A pressure sensor is kept at 45 °C inside a heated tube. This part closes one end of that tube, carries it on the sensor and brings heat to the sensor and its gas pipe.

- The sensor's flat back is 54 mm across. It has three M3 threads, 5 mm deep, on a 32 mm circle at 60°, 180° and 300°.
- The gas pipe, 12.7 mm across, leaves the sensor on the same axis.
- The heated tube has a 57 mm bore. Three M3 screws enter it radially at 90°, 210° and 330°, 4.5 mm from its end.
- A flat foam pad covers that end and must lie flush on tube and part.
- In a 5 °C room about 3 W flows through the part to the pipe; no more than 1 K may be lost inside the part.
- Tube, far end and foam weigh about 0.2 kg.
- Yearly quantity: 600.

Heat decides the material. A disc of 6061 aluminium, 8 mm thick, has a resistance of ln(28.45 / 6.5) / (2π × 167 × 0.008) = 0.18 K/W from rim to pipe. At 3 W it loses about 0.5 K, half of what is allowed. It is turned from bar, then drilled and tapped.

The outside is 56.9 mm for the 57 mm tube, and the bore is 13 mm for the 12.7 mm pipe. Both slide together easily, and heat-conducting paste fills the thin gaps.

The thickness also suits the screws. The radial M3 threads lie 4.5 mm from the outer face, with 3 mm of metal on one side and 2 mm on the other. M3 × 12 screws reach 4 mm into the sensor's 5 mm threads. Their heads are countersunk in the outer face, so the foam pad lies flat.

The radial holes are 6 mm deep and end 22.4 mm from the axis. The countersinks reach out to 19.4 mm, so the two sets do not meet.

The part in CadQuery (millimetres):

```python
"""Oven base."""

from math import cos, radians, sin
import cadquery as cq

CLEAR = {3: 3.4, 4: 4.5}  # clearance holes
CUP_PCD = 32
PLAY = 0.1
SHELL_BORE = 57
CAP_T = 8
CAP_TAP = 6
SINK_D = 6.8
SINK_IN = 4.5
BASE_BORE = 13
SHELL_TURN = 90
CUP_TURN = 60
CAP_D = SHELL_BORE - PLAY


def radial(d, z):
    """The three screw places round an end of the oven, z pointing outward."""
    places = []
    for a in (0, 120, 240):
        x, y = cos(radians(SHELL_TURN + a)), sin(radians(SHELL_TURN + a))
        places.append(cq.Plane(origin=(d / 2 * x, d / 2 * y, z), xDir=(0, 0, 1), normal=(x, y, 0)))
    return places


def ring(outside, bore, height):
    return cq.Workplane("XY").circle(outside / 2).circle(bore / 2).extrude(height)


def oven_end(bore, screws_z):
    end = ring(CAP_D, bore, CAP_T)
    for place in radial(CAP_D, screws_z):
        end = end.cut(cq.Workplane(place).circle(3 / 2).extrude(-CAP_TAP))
    return end


base = (
    oven_end(BASE_BORE, SINK_IN)
    .faces("<Z")
    .workplane(origin=(0, 0, 0))
    .polarArray(CUP_PCD / 2, CUP_TURN, 360, 3)
    .cskHole(CLEAR[3], SINK_D, 90)
)

result = base
```
